Needed: the leaning front leg of a bookcase's side frame, 6,000 a year, half for left frames and half for right. It lives in dry rooms and is seen from all sides.

Datum: floor and wall. The leg's front edge runs straight from 406 mm off the wall at height 5 mm to 200 mm at height 1,700 mm.

Behind it, five rungs and a top rail are joined for good. They are 38 mm thick and 60 mm high, with middles at 185, 510, 835, 1,160, 1,485 and 1,670 mm. Their end faces lie on a line from 376 mm off the wall at height 5 mm to 140 mm at height 1,700 mm. R25 flares on the rungs end bluntly, about 11.5 mm above and 9 mm below the rung's edges.

A levelling foot with an M6 stud 20 mm long stands upright under the leg, 391 mm off the wall.

Worst load: 550 N upward at the foot, when a child pulls the full bookcase forward.

One part should serve both hands, so nothing may be off centre in the thickness. The six pairs of 8 mm dowel holes, 21 mm deep and 30 mm apart, therefore lie in the middle of the 38 mm.

The material is oak with the grain along the leg, from a planed board routed from both faces. Shallow seats in the rear edge take the blunt flares, so neither piece ends in a feather edge. The long edges are R10 and the top front corner R25; the foot's end stays sharp.

The lean puts the foot about 20 mm out of line with the leg at the lowest rung. 550 N x 20 mm is 11 Nm, and the leg there, 33 x 38 mm, sees under 3 N/mm².

The foot's hole, 8.5 mm and 26 mm deep for a screw-in M6 insert, is bored upright and not along the leg, so that the pad lies flat. At its top end the lean still leaves about 7 mm of oak in front of the insert.

The part in FreeCAD (millimetres):

```python
"""Front post."""

from math import atan2, degrees

import FreeCAD as App
import Part
from FreeCAD import Vector

DEPTH = 406
HEIGHT = 1700
SHELF_PITCH, TOP_SHELF = 325, 1505
LEVELS = {n: TOP_SHELF - (n - 1) * SHELF_PITCH for n in range(1, 6)}  # shelf tops; shelf 1 is the highest
FRAME_T, TOP_DEPTH = 38, 200
POST_FOOT, POST_TOP = 30, 60  # the posts widen upward
RUNG_H, EDGE_R, TOP_R, WINDOW_R = 60, 10, 25, 25
FLARE_H = 12
TIP_R = 10
DOWEL_D = 8
DOWEL_L = 40
DOWEL_PITCH = 30
DOWEL_DEPTH = DOWEL_L / 2 + 1
INSERT_L = 25
INSERT_PILOT = 8.5
INSERT_DEPTH = INSERT_L + 1
PAD_H = 5
RUNG_DROP = RUNG_H / 2 - EDGE_R
BARS = {0: HEIGHT - RUNG_H / 2} | {n: z - RUNG_DROP for n, z in LEVELS.items()}  # middles of top rail and rungs


def rise(z):
    return (z - PAD_H) / (HEIGHT - PAD_H)


def front(z):
    return -DEPTH + (DEPTH - TOP_DEPTH) * rise(z)


def post(z):
    return POST_FOOT + (POST_TOP - POST_FOOT) * rise(z)


def front_joint(z):
    """The front post's joint face at height z; its normal points to the rungs."""
    run = DEPTH - TOP_DEPTH + POST_TOP - POST_FOOT
    return Vector(front(z) + post(z), z, 0), Vector(HEIGHT - PAD_H, -run, 0).normalize()


LEAN = degrees(atan2(DEPTH - TOP_DEPTH, HEIGHT - PAD_H))


def plate(corners, thickness):
    """A flat plate with its middle plane at Z = 0."""
    points = [Vector(x, y, -thickness / 2) for x, y in corners]
    return Part.Face(Part.makePolygon(points + points[:1])).extrude(Vector(0, 0, thickness))


def upright_edges(shape):
    """The edges of a plate that run through its thickness."""
    return [e for e in shape.Edges if abs(e.CenterOfMass.z) < 0.001]


def between_posts(low, top, radius):
    """The room between the posts from one height to another, with round corners."""
    room = plate(
        [(front(low) + post(low), low), (-post(low), low), (-post(top), top), (front(top) + post(top), top)],
        2 * FRAME_T,
    )
    return room.makeFillet(radius, upright_edges(room))


def bar_zone(n, flare):
    """The share of the frame that belongs to the top rail (0) or a rung."""
    return between_posts(BARS[n] - RUNG_H / 2 - flare, BARS[n] + RUNG_H / 2 + flare if n else HEIGHT + 2 * TIP_R, TIP_R)


def side_frame():
    """The glued-up frame, which its joints part into posts, top rail and rungs."""
    frame = plate([(front(PAD_H), PAD_H), (0, PAD_H), (0, HEIGHT), (front(HEIGHT), HEIGHT)], FRAME_T)
    frame = frame.makeFillet(TOP_R, [e for e in upright_edges(frame) if e.CenterOfMass.y > HEIGHT - 1])
    middles = [*BARS.values(), -2 * RUNG_H]  # the lowest opening runs out between the legs
    for upper, lower in zip(middles, middles[1:]):
        frame = frame.cut(between_posts(lower + RUNG_H / 2, upper - RUNG_H / 2, WINDOW_R))
    rims = [
        e
        for e in frame.Edges
        if abs(e.CenterOfMass.z) > FRAME_T / 2 - 0.001 and e.CenterOfMass.y > PAD_H + 0.001
    ]
    return frame.makeFillet(EDGE_R, rims)


pair = side_frame()
for n in BARS:
    pair = pair.cut(bar_zone(n, FLARE_H))
leg = min(pair.Solids, key=lambda s: s.CenterOfMass.x)

# the hole for the foot
leg = leg.cut(
    Part.makeCylinder(INSERT_PILOT / 2, INSERT_DEPTH, Vector(POST_FOOT / 2 - DEPTH, PAD_H, 0), Vector(0, 1, 0))
)

# the dowel holes
for z in BARS.values():
    middle, normal = front_joint(z)
    along = Vector(0, 0, 1).cross(normal)
    for offset in (-DOWEL_PITCH / 2, DOWEL_PITCH / 2):
        leg = leg.cut(Part.makeCylinder(DOWEL_D / 2, DOWEL_DEPTH, middle + along * offset, normal * -1))

# moved to its own origin, upright
result = leg.translated(Vector(DEPTH, -PAD_H, 0)).rotated(Vector(0, 0, 0), Vector(0, 0, 1), LEAN)
Part.show(result)
```
